Side covers of thin ABS must be screwed to the posts of a cart's frame, and a small piece is needed to bridge the space at each rear fixing. The post is a 30 mm square tube with an M4 thread in the middle of its rear face. Measured sideways from that thread, the cover's inner face is 54 mm away level with the post's rear face and curves in to 39 mm at 22 mm further back; it is straight in height. The cover is pushed on sideways, and its seams must be adjustable by about a millimetre. Each piece carries a quarter of a cover weighing under 2 kg. With four in each cart, 400 are needed a year, half of them for the opposite flank.

One end must match a curved cover and the other a flat post, so I sinter the block from PA12 with the curve built in. It is bonded to the cover, which then shows no screw.

The block is 22 mm square in section and starts 11 mm inboard of the thread, so the screw has material all round. Its curved end stops 0.1 mm short of the cover for the adhesive. The shape is symmetrical in height, so the same piece turned over serves the other flank.

The screw runs forward into the post through a slot 4.5 mm wide, with 3 mm between its end centres. That gives 1.5 mm of movement each way to set the seam. The head sits in a wider slot and clamps 12 mm of nylon. A 3 mm chamfer on the leading inner edge guides the block past the post's corner as the cover is pushed on.

The model, in CadQuery:

```python
"""Rear shell block. Bonded while it is screwed to a master frame, so that any shell fits any cart. A ramp leads it past the post, and a slot lets the seam be set.
The origin is on the cart's middle plane: the post's thread opens at x = -155, y = 85, z = 0, with x forward, y outward to the cover and z up."""

import math
import cadquery as cq

SHEET_WALL = 3
CART_OUTLINE = (-224, 301, -174, 174, 2.8, 2.8)  # with a fullness for the rear half and one for the front
FRAME_X = 30
POST = 30
POST_PITCH = (340, 170)
BLOCK = 22
BLOCK_FLOOR = 12
BLOCK_SLOT = 3
POST_Y = POST_PITCH[1] / 2
REAR_FACE = FRAME_X - (POST_PITCH[0] + POST) / 2
CLEAR = {2: 2.4, 2.5: 2.9, 3: 3.4, 4: 4.5, 5: 5.5, 6: 6.6, 8: 9, 10: 11}


def oval_point(outline, angle):
    (x0, x1, y0, y1, *fullness), c, s = outline, math.cos(math.radians(angle)), math.sin(math.radians(angle))
    n = fullness[-1] if c > 0 else fullness[0]
    r = (abs(c) ** n + abs(s) ** n) ** (-1 / n)
    return (x0 + x1) / 2 + (x1 - x0) / 2 * r * c, (y0 + y1) / 2 + (y1 - y0) / 2 * r * s


def inset(loop, wall):
    """The same loop, one wall further in, square to the outline."""
    out = []
    for k, (x, y) in enumerate(loop):
        (xa, ya), (xb, yb) = loop[k - 1], loop[(k + 1) % len(loop)]
        length = math.hypot(xb - xa, yb - ya)
        out.append((x - wall * (yb - ya) / length, y + wall * (xb - xa) / length))
    return out


HEAD_ROOM = 8

# the body has one section all through the heights of the blocks
loop = inset([oval_point(CART_OUTLINE, 360 * k / 40) for k in range(40)], SHEET_WALL + 0.1)
skin = (
    cq.Workplane("XY")
    .spline(loop, periodic=True, parameters=list(range(len(loop) + 1)))
    .close()
    .extrude(BLOCK, both=True)
) if False else cq.Workplane(
    obj=cq.Solid.extrudeLinear(
        cq.Wire.assembleEdges([
            cq.Edge.makeSpline([cq.Vector(x, y, -BLOCK) for x, y in loop], periodic=True, parameters=list(range(len(loop) + 1)))
        ]),
        [],
        cq.Vector(0, 0, 2 * BLOCK),
    )
)

block = (
    cq.Workplane("XY", origin=(REAR_FACE - BLOCK, POST_Y - BLOCK / 2, 0))
    .box(BLOCK, 250 - (POST_Y - BLOCK / 2), BLOCK, centered=(False, False, True))
    .intersect(skin)
    .edges("|Z").edges(">X and <Y").chamfer(3)
)
for width, start in ((CLEAR[4], 0), (HEAD_ROOM, BLOCK_FLOOR)):
    block = block.cut(
        cq.Workplane("YZ", origin=(REAR_FACE - start, POST_Y, 0))
        .slot2D(BLOCK_SLOT + width, width)
        .extrude(-BLOCK)
    )

result = block
```
